When a folding brake lever is knocked up, its aluminium blade turns 77° against an aluminium cheek. Put a wear piece between them that stays still on the cheek.

Seen along the hinge axis, with x towards the closed end of the fork and y up:

- The hinge pin is 4.97 mm across.
- The fork is 6.2 mm wide and the blade's tongue 5.25 mm thick; keep 0.1 to 0.2 mm of total play.
- The cheek is 11 mm high.
- The fork's end wall stands at x 6.5. From just below the axis it leans 22° towards the pin.
- The blade's shoulder lies 6.2 mm from the axis on the −x side, with a 1 mm root radius, and sweeps upward.

A panic pull tilts the tongue in the fork with about 10 Nm, which presses its inner end on this piece. Greased, wet and gritty. 2,000 a year.

Fork less tongue leaves 0.95 mm, so a 0.8 mm thickness gives 0.15 mm of play. Stainless 304 strip comes flat and smooth, resists rust, and keeps aluminium from rubbing on aluminium.

The outline does two jobs. Towards the fork's end it is straight at x 6.2, then slopes back below the axis, following the wall with a few tenths of a millimetre to spare. Those edges meet the wall before the shim can turn with the blade. Towards the blade it is round, 5 mm from the axis, and its top edge lies at 5 mm too, which clears both the shoulder and its root radius. That begins 5.2 mm out, and the shim can shift 0.17 mm towards it on the pin, so 0.03 mm is left. With the edge at 5.4 mm and the tongue against the shim, the radius would ride up on it by about 0.07 mm and leave only 0.08 mm of play, less than the 0.1 mm needed.

The 5.3 mm hole is loose on the pin: it only keeps the shim in place, within 0.17 mm, while the wall stops it turning. At this number a punching die would not pay. The shim is laser cut and tumbled, which takes the burr off the rubbing faces.

The part in FreeCAD (millimetres):

```python
"""Shim."""

import FreeCAD as App
import Part
from FreeCAD import Vector

HINGE_D = 5
SHIM_T = 0.8
SHIM_PLAY = 0.3
SHIM = [(-5, 5, 5), (6.2, 5, 1.5), (6.2, -0.6, 3), (4.2, -5.4, 0.5), (-5, -5.4, 5)]


def rounded(corners):
    points = [Vector(x, y, 0) for x, y, radius in corners]
    outline = Part.makePolygon(points + points[:1])
    body = Part.Face(outline).extrude(Vector(0, 0, SHIM_T))
    for x, y, radius in corners:
        middle = Vector(x, y, SHIM_T / 2)
        edge = min(body.Edges, key=lambda e: e.CenterOfMass.distanceToPoint(middle))
        body = body.makeFillet(radius, [edge])
    return body


# Round towards the blade, clear of its root radius; the straight and sloping edges meet the end of the fork before it can turn far.
shim = rounded(SHIM).cut(Part.makeCylinder((HINGE_D + SHIM_PLAY) / 2, SHIM_T))

result = shim
Part.show(result)
```
